- Serves heavily loaded hinges of a hand prosthesis, most of them close beside its end stops.
- Seat: a reamed or honed 3 mm hole through 6.5 mm of steel, with a 0.2 mm lead-in at the mouth. In some places the far end cannot be reached with a riveting tool.
- A hardened steel link turns on the pin: 4 mm eye, 2.8 mm long, with a 0.3 mm washer of 3.85 mm bore behind it. End play 0.15 mm.
- Worst load: 800 N across the eye, its middle 1.7 mm from the seat's face.
- Some seats are themselves hard and highly stressed, so they tolerate little interference.
- PTFE paste, daily rinsing.
- Needed: 1,200 a year.

The load bends the shank just inside its seat: 800 N × 1.9 mm / 2.69 mm³ = 565 MPa. Nickel silver yields at about 400, so the pin is 420 stainless, turned soft, hardened to 50 HRC and ground. It is then harder than the eye that turns on it.

The shank is 6.5 mm long, over two diameters, so a press fit with retaining compound holds it and the far end needs no rivet. Interference is only 0.015 mm, to spare the hard seats. A 0.2 mm radius at the shank's root eases the stress there and hides in the seat's lead-in.

The journal is 3.9 mm across and 3.25 mm long, which leaves the link 0.15 mm of end play over its washer. A round head of 5.4 × 1.2 mm keeps the link on.

CAD program (CadQuery, mm):

```python
"""Long pin. Over two diameters of its shank are pressed in, so it is not riveted."""

import cadquery as cq

EDGE_BREAK = 0.3  # chamfer on milled pieces
EYE_D = 4
EYE_LENGTH = 2.8
EYE_PLAY, END_PLAY = 0.1, 0.15  # the eyes are greased with PTFE paste
GAP = 0.3
JOURNAL = GAP + EYE_LENGTH + END_PLAY  # from the shoulder to the head
PIN_HEAD_D, PIN_HEAD = 5.4, 1.2
SHANK_D = 3  # every shank is pressed into a reamed or honed hole, with retaining compound
STEEL_PRESS, STEEL_ROOT_R = 0.015, 0.2  # a steel pin has less interference, and a round root that lies in its seat's lead-in
BUSH_LEAD = 0.1
SIDE_Z, LUG_Z = 7, 0.5  # the faces that the rocker bar and the drive bar lie against

journal, shank = JOURNAL, SIDE_Z - LUG_Z
slim, stout, top = (SHANK_D + STEEL_PRESS) / 2, (EYE_D - EYE_PLAY) / 2, journal + PIN_HEAD

pin = (
    cq.Workplane("XZ")
    .moveTo(0, top)
    .lineTo(PIN_HEAD_D / 2 - EDGE_BREAK, top)
    .lineTo(PIN_HEAD_D / 2, top - EDGE_BREAK)
    .lineTo(PIN_HEAD_D / 2, journal)
    .lineTo(stout, journal)
    .lineTo(stout, BUSH_LEAD)
    .lineTo(stout - BUSH_LEAD, 0)
    .lineTo(slim + STEEL_ROOT_R, 0)
    .tangentArcPoint((slim, -STEEL_ROOT_R), relative=False)
    .lineTo(slim, EDGE_BREAK - shank)
    .lineTo(slim - EDGE_BREAK, -shank)
    .lineTo(0, -shank)
    .close()
    .revolve(360, (0, 0, 0), (0, 1, 0))
)

result = pin
```
